- First gear on a toy car's motor, and the same gear again at the foot of the upright shaft that drives its front axle.
- Each drives a 24-tooth face gear of module 0.5 at right angles, 3 to 1.
- Shaft: 2 mm steel, knurled up to 2.1 mm. From its end, the face gear's teeth lie at 1.3 to 2.3 mm on the motor and 1.9 to 2.9 mm on the upright shaft.
- Room along the axis: 1.4 mm beyond the shaft's end and 4.8 mm back from it.
- Torque at stall: 2.85 N mm on the motor, about 20 on the upright shaft. Speed: 5,600 rpm at the motor's rated load, and up to about 7,500 with the wheels off the floor; greased.
- On the upright shaft it also keeps the wheel turret from dropping off when the car is lifted.
- The press must end at a definite place. 400,000 a year.

Eight teeth follow from the 3 to 1 ratio. They are also about the fewest that fit: the root is 3.15 mm across, which leaves 0.6 mm round a 1.95 mm bore. Seven teeth would leave 0.35.

So few teeth would be deeply undercut, so the profile is shifted out by 0.4 module, which thickens their roots.

The bore is blind. A 0.9 mm cap closes it, and the shaft's end meets that floor, so the press stops at the same depth every time without a gauge. The gear is 5.3 mm long, 4.4 of it on the shaft. That covers both places where the face gears mesh, and fits the room at each end.

It is moulded in acetal, which runs well in grease, and fed at the closed end so that no weld line crosses the thin wall. That wall, stretched over the knurl, is the weak spot, and the press needs a test on the first mouldings.

CAD program (FreeCAD, mm):

```python
"""Pinion. On the motor, and at the foot of the upright shaft; pressed on until the shaft meets the bore's floor."""

import math

import FreeCAD as App
import Part
from FreeCAD import Vector

PRESS_D = 1.95
HUB_CAP = 0.9  # closes a pressed hub's bore, and stops the press
MODULE, BACKLASH, PRESSURE = 0.5, 0.06, math.radians(20)
PINION = (8, 0.4)
PINION_L = 4.4


def bore(d, mouth, end, lead):
    """A cored hole with a lead-in at its mouth, where it is open upwards."""
    hole = Part.makeCylinder(d / 2, mouth - end, Vector(0, 0, end))
    lead_in = Part.makeCone(d / 2, d / 2 + lead, lead, Vector(0, 0, mouth - lead))
    return hole, lead_in


def spur(teeth, shift):
    """Involute outline with a tooth on +x."""
    pitch_r = MODULE * teeth / 2
    base_r, root_r = pitch_r * math.cos(PRESSURE), pitch_r + MODULE * (shift - 1.25)
    tip_r = pitch_r + MODULE * (shift + 0.85)
    flank = [base_r + (tip_r - base_r) * f for f in (0, 0.4, 1)]
    edges = []
    for k in range(teeth):

        def at(r, side, tooth=0):
            angle = 2 * math.pi * (k + tooth) / teeth + side * half_tooth(teeth, shift, max(r, base_r))
            return Vector(r * math.cos(angle), r * math.sin(angle), 0)

        edges += [
            Part.LineSegment(at(root_r, -1), at(base_r, -1)).toShape(),
            Part.Arc(*[at(r, -1) for r in flank]).toShape(),
            Part.LineSegment(at(tip_r, -1), at(tip_r, 1)).toShape(),
            Part.Arc(*[at(r, 1) for r in reversed(flank)]).toShape(),
            Part.LineSegment(at(base_r, 1), at(root_r, 1)).toShape(),
            Part.LineSegment(at(root_r, 1), at(root_r, -1, 1)).toShape(),
        ]
    return Part.Face(Part.Wire(edges))


def half_tooth(teeth, shift, r):
    """Half the angle that a tooth spans at radius r."""
    pitch_r = MODULE * teeth / 2
    slope = math.acos(min(pitch_r * math.cos(PRESSURE) / r, 1))
    thick = MODULE * (math.pi / 2 + 2 * shift * math.tan(PRESSURE)) - BACKLASH / 2
    return thick / (2 * pitch_r) + math.tan(PRESSURE) - PRESSURE - math.tan(slope) + slope


outline = spur(*PINION).translated(Vector(0, 0, -HUB_CAP))
pinion = outline.extrude(Vector(0, 0, PINION_L + HUB_CAP))
for tool in bore(PRESS_D, PINION_L, 0, 0.2):
    pinion = pinion.cut(tool)

result = pinion
Part.show(result)
```
